Part of a robot joint in which a flat rubber-like spring sits between servo and link. This piece takes the spring's torque to the link. Heights are from the spring's rim face.

- Spring: 55 mm across, with six pilot holes for 2.2 mm tapping screws on a 51 mm circle. Its central boss, 14 across, stands 3.8 high and needs a pivot.
- On the same face turns a metal crown, 2 high: a 30 mm disc with four dogs, each 18 degrees wide, out to 42 mm. At rest, two opposite pilot holes of the spring lie midway between dogs, in line with two of the link's screws. It must be stopped after 25 degrees either way.
- Link: a plate at 6 mm, fixed by eight M2.5 screws on a 22 mm circle that reach in up to 3.7 mm.
- A 9.8 mm stem on the axis comes up through the spring's boss to 5.8 mm.
- In some joints a fixed wall with a 39 mm hole begins at 5.5 mm. There the stem is longer, and a hub takes the plate's place; its 14.1 mm pilot reaches down to 4.5 mm.
- Torque: up to 8.4 N m on the stops.
- 12 a year.

The dogs strike metal on a small radius: 8.4 N m at 18 mm is 467 N. If only two of the four touch, their flanks see about 46 MPa on the 2.5 x 2 mm that lies flat between the corner radii, so the cover is aluminium, routed from 6061 plate.

Four pockets underneath are 2.2 deep and leave each dog 25 degrees either way. Their end faces point at the axis, so dog and pocket meet flat.

The wall shapes the top. The flange is 3 thick, and with 1.8 mm screw heads it stays under 5.5. Only a 38 mm boss rises to 6 and enters the wall's hole. The link's threads are in that boss, with 3.8 mm of metal over the pockets, enough for the screws.

A 14.2 bore runs on the spring's boss and keeps the link centred. It is open to the top, for the stem and the hub's pilot. The thinnest places are the 0.8 mm floor where the pockets reach out beyond the boss, and the 0.8 mm edge outside the rim's screw holes.

CAD program (FreeCAD, mm):

```python
"""Spring cover."""

import math
import FreeCAD as App
import Part
from FreeCAD import Vector

M25 = 2.5
HORN_PCD = 22
HORN_HOLES = 8
SPRING_D = 55
RIM_PCD = 51
RIM_HOLES = 6
RIM_CLEAR = 2.4
COVER_T, COVER_H, COVER_BOSS_D, COVER_BORE = 3, 6, 38, 14.2
CROWN_D = 30
CROWN_T = 2
DOGS, DOG_TIP_D, DOG_HALF, DOG_R, DOG_PLAY = 4, 42, 9, 1.6, 0.3  # a dog's half width is in degrees
DOG_POCKET_DEPTH = CROWN_T + 0.2
TWIST_STOP = 25


def polar(r, angle):
    a = math.radians(angle)
    return Vector(r * math.cos(a), r * math.sin(a), 0)


def circle_points(d, count):
    return [polar(d / 2, 360 * k / count) for k in range(count)]


HORN_POINTS = circle_points(HORN_PCD, HORN_HOLES)
RIM_POINTS = circle_points(RIM_PCD, RIM_HOLES)


def disc(d, low, high):
    return Part.makeCylinder(d / 2, high - low, Vector(0, 0, low))


def holes(points, d):
    return [disc(d, -1, COVER_H + 1).translated(point) for point in points]


def horn_holes(centre, d):
    """The Robotis horn pattern: eight M2.5 on a circle of 22, round a centre hole."""
    return holes(HORN_POINTS, d) + holes([Vector(0, 0, 0)], centre)


def dog_outline(half, play):
    """A disc with four dogs. Their flanks point at the axis, so that dog and pocket meet flat."""
    tip = DOG_TIP_D / 2 + play
    root = CROWN_D / 2 + play
    pitch = 360 / DOGS
    edges = []
    for k in range(DOGS):
        middle = (k + 0.5) * pitch
        start, end = middle - half, middle + half
        edges += [
            Part.LineSegment(polar(root, start), polar(tip, start)).toShape(),
            Part.Arc(polar(tip, start), polar(tip, middle), polar(tip, end)).toShape(),
            Part.LineSegment(polar(tip, end), polar(root, end)).toShape(),
            Part.Arc(polar(root, end), polar(root, middle + pitch / 2), polar(root, start + pitch)).toShape(),
        ]
    return Part.Face(Part.Wire(edges))


def dog_pockets():
    pockets = dog_outline(DOG_HALF + TWIST_STOP, DOG_PLAY).extrude(Vector(0, 0, DOG_POCKET_DEPTH))
    corners = [e for e in pockets.Edges if e.BoundBox.ZLength > DOG_POCKET_DEPTH / 2]
    return pockets.makeFillet(DOG_R, corners)


# The flange and all holes. The crown's dogs swing in the pockets underneath.
cover = disc(COVER_BOSS_D, 0, COVER_H).fuse(disc(SPRING_D, 0, COVER_T)).removeSplitter()
cover = cover.cut(dog_pockets())
for hole in horn_holes(COVER_BORE, M25) + holes(RIM_POINTS, RIM_CLEAR):
    cover = cover.cut(hole)

result = cover.removeSplitter()
Part.show(result)
```
